An outdoor switchgear cabinet has a control bay beside its high-voltage bay. This wall divides them. Heights count from the concrete pad, depths from the cabinet's front.

- Close the space between the front and rear centre posts, whose side flanges end at depths 50 and 1850, up to the wall tops at 1415.
- Clear two base beams that cross under it, each 50 wide and 100 high, centred at depths 155 and 1745, and rest on them.
- Pass a bundle of control cables at depth 358, height 146. Its rubber edge guard needs a 50 hole.
- Hold the ends of two level rails on the control side, at heights 410 and 1190 and depths 436 to 466. They bring about 400 N, half the control box's weight.
- Take two more welded pieces on the control side: a stiffening channel, 1600 long, 60 high and 30 deep, level across the middle, and the end of the cables' tray, 80 wide, just under their hole.
- Stand damp outdoor air for decades.
- 120 a year.

The wall is large, flat and lightly loaded, and 120 a year would not repay a press tool. I cut it by laser from 2.75 galvanised sheet and fold it on a brake. The cut edges and the welds are bare of zinc, so the wall is painted with the rest of the cabinet after welding.

It is 1800 long, so its ends meet the posts' flanges edge to edge for welding. A flat sheet 1415 high would flap and warp under the weld, so the top and bottom edges are folded over by 40. The folds stiffen only the edges; the channel welded across the middle steadies the rest. Both folds point the same way, and the other face stays flat.

Two notches, 52 wide and 100 high, let the foot drop over the beams with 1 mm on each side. They cut through web and lower fold, and their upper edges rest on the beams.

The cable hole is a plain 50 round, 308 from the wall's front end and 146 up. The rails, the channel and the tray are welded straight to the web, so it needs no other holes.

CAD program (build123d, mm):

```python
"""Partition. x runs rearward from the wall's front end, 50 behind the cabinet's front; y from its flat face toward the control bay; z up from the pad."""

from build123d import *

UP = (Align.CENTER, Align.CENTER, Align.MIN)
SHEET = 2.75  # 12-gauge galvanised
BEND_R = 3
CAB_D = 1900
WALL_H = 1415
POST_D = 50
JAMB_D = 130
PANEL_FLANGE = 40
BEAM_W = 50
BEAM_H = 100
BEAM_YS = (JAMB_D + BEAM_W / 2, CAB_D - JAMB_D - BEAM_W / 2)
CABLE_HOLE, CABLE_HOLE_AT = 50, (358, 146)  # through the partition


def folded(points, t=SHEET, r=BEND_R):
    """The section of folded sheet: the points run along one face, and the metal lies to their left."""
    face = [Vector(*p) for p in points]
    ways = [(b - a).normalized() for a, b in zip(face, face[1:])]
    lefts = [Vector(-w.Y, w.X) for w in ways]
    back = [p + (a + b) * (t / (1 + a.dot(b))) for p, a, b in zip(face, lefts[:1] + lefts, lefts + lefts[-1:])]
    with BuildSketch() as section:
        Polygon(*face, *back[::-1], align=None)
        for k in range(1, len(face) - 1):
            inner, outer = (back[k], face[k]) if ways[k - 1].cross(ways[k]).Z > 0 else (face[k], back[k])
            fillet(section.vertices().sort_by_distance(inner)[0], r)
            fillet(section.vertices().sort_by_distance(outer)[0], r + t)
    return section.sketch


def run(section, plane, start, end, mode=Mode.ADD):
    """Extrudes a section square to a plane, between two distances from it."""
    extrude(plane.offset(start) * section, end - start, dir=plane.z_dir, mode=mode)


def rounds(d, start, end, spots=((0, 0),), plane=Plane.XY, mode=Mode.ADD):
    """Cylinders square to a plane, between two distances from it."""
    with Locations(*[plane.location * Pos(u, v, min(start, end)) for u, v in spots]):
        Cylinder(d / 2, abs(end - start), align=UP, mode=mode)


def drill(d, start, end, spots=((0, 0),), plane=Plane.XY):
    rounds(d, start, end, spots, plane, Mode.SUBTRACT)


def make_channel(length, height, flange):
    """A web on y = 0 with its upper and lower edges folded toward +y."""
    with BuildPart() as channel:
        run(folded([(flange, height), (0, height), (0, 0), (flange, 0)]), Plane.YZ, 0, length)
    return channel.part


def make_side_panel():
    return make_channel(CAB_D - 2 * POST_D, WALL_H, PANEL_FLANGE)


with BuildPart() as partition:
    add(make_side_panel())
    drill(CABLE_HOLE, 0, -SHEET, [(CABLE_HOLE_AT[0] - POST_D, CABLE_HOLE_AT[1])], Plane.XZ)
    with Locations(*[(y - POST_D, PANEL_FLANGE / 2) for y in BEAM_YS]):
        Box(BEAM_W + 2, PANEL_FLANGE, BEAM_H, align=UP, mode=Mode.SUBTRACT)  # it stands on the base beams

result = partition.part
```
